With its drawer out, a bench heat sealer has an open mouth in front of a 200 °C platen. This part rides on the drawer and shuts that mouth above the drawer's floor. It comes off by hand so that the cold platen can be wiped.

Datum: z=0 on the drawer's floor, y=0 at two M3 threads in it at x=±28, y rearward.

- Mouth, drawer out: 148 mm wide, z=-13 to 69, rear edge at y=34.
- Plate carrier: ends at y=-16.
- Rail posts on the drawer: inner faces at x=±54.5, y=23.5 to 35.5, up to z=25.
- Fixed parts it passes on its 170 mm travel: side plates 148 mm apart, rail blocks from x=±68.5 outward and up to z=30, the platen's underside at z=70.

A hand may push it with 20 N. Ethanol is used for wiping. 1,000 a year.

The mouth must be covered by something that then slides back under the hot platen, so the guard is a thin upright wall on a foot. It is 1 mm DC01 steel, laser-cut, bent once and powder-coated black.

The wall's outline follows what it passes. Below it is 106 mm wide, 1.5 mm clear of each rail post. From z=32 up it widens to 144 mm, which clears the rail blocks and side plates by 2 mm. It ends at z=67, 3 mm under the platen. With the drawer out it stands 2 mm behind the mouth. The gaps left beside its narrow part are to be tested with a test finger.

A 20 N push at the top edge bends the wall with 20 x 66 = 1,320 N mm. At the bend that is 1,320 / 17.7 = 75 MPa, which the steel bears.

Two 3.4 mm holes in the foot take thumb screws, so no tool is needed. That also lets a hand take the guard off while the platen is hot, and a plain black wall wouldn't warn of that. So the wall's front carries a label with the hot-surface sign (ISO 7010 W017), 25 mm high, and the words "Remove only when cold". It warns, but doesn't hold the guard in place.

The label is 80 x 29 mm, stuck on after coating. The mouth's top edge is 33 mm in front of the wall, so someone looking down at 45° sees the wall only up to z=36. The label therefore sits low, in the middle of the wall's width, from z=6 to 35. It is polyester, printed on its underside so that ethanol doesn't reach the ink, and it and its adhesive are to be rated for 150 °C, as it rides under the platen.

The model, in build123d:

```python
"""Guard. Shuts the mouth in front of the hot platen while the drawer is out.

In this program the drawer's floor is at z=143 and its two M3 threads are at y=64.
"""

from build123d import *

def pair(x, about=(0, 0)):
    return [(about[0] - x, about[1]), (about[0] + x, about[1])]


MOUTH_W = 148
MOUTH_Z1 = 212
MOUTH_Y = 40
COVER_T = 1
BEND_R = 2
TRAVEL, PRESS_Y, RAIL_X, RAIL_Z = 170, 112, 66.5, 163
BLOCK_W = 20
TRAY_Z = 141
TRAY_T = 2
BAR = 12
TRAY_TOP = TRAY_Z + TRAY_T
GUARD_Y, GUARD_SCREWS = MOUTH_Y + 3 + TRAVEL - PRESS_Y, pair(28, (0, 64))
CLEAR = {3: 3.4, 4: 4.5}
UP = (Align.CENTER, Align.CENTER, Align.MIN)
CENTRE, CUT = [(0, 0)], Mode.SUBTRACT


def rod(d, z0, z1, at=CENTRE, on=Plane.XY, mode=Mode.ADD):
    with Locations(on.offset(z0)), Locations(*at):
        Cylinder(d / 2, z1 - z0, align=UP, mode=mode)


def bore(d, z0, z1, at=CENTRE, on=Plane.XY):
    rod(d, z0, z1, at, on, CUT)


def block(w, l, z0, z1, at=CENTRE, on=Plane.XY, r=0, mode=Mode.ADD):
    with BuildSketch(on.offset(z0)) as outline, Locations(*at):
        RectangleRounded(w, l, r) if r else Rectangle(w, l)
    extrude(outline.sketch, z1 - z0, dir=on.z_dir, mode=mode)


def folded(points, t, on, z0, z1):
    """Sheet bent along a line of corners; the metal lies to the left of the line."""
    with BuildSketch(on.offset(z0)) as section:
        with BuildLine():
            Polyline(*points)
            offset(amount=t, side=Side.LEFT, kind=Kind.INTERSECTION)
        make_face()
        for before, corner, after in zip(points, points[1:], points[2:]):
            left = (Vector(corner) - Vector(before)).cross(Vector(after) - Vector(corner)).Z > 0
            fillet(section.vertices().sort_by_distance(corner)[1], BEND_R + t * (not left))
            fillet(section.vertices().sort_by_distance(corner)[0], BEND_R + t * left)
    extrude(section.sketch, z1 - z0, dir=on.z_dir)


x, waist, top = RAIL_X - BAR - 1.5, RAIL_Z + BLOCK_W / 2 + 2, MOUTH_Z1 - 2
with BuildPart() as p:
    folded([(GUARD_SCREWS[0][1] - 8, TRAY_TOP), (GUARD_Y, TRAY_TOP), (GUARD_Y, top)], COVER_T, Plane.YZ, -x, x)
    block(MOUTH_W - 4, top - waist, -GUARD_Y, COVER_T - GUARD_Y, [(0, (top + waist) / 2)], Plane.XZ, 3)
    bore(CLEAR[3], TRAY_TOP, TRAY_TOP + COVER_T, GUARD_SCREWS)
    # the hot-surface label, 80 x 29, goes on the wall's front at x=0, from z=149 to 178

result = p.part
```
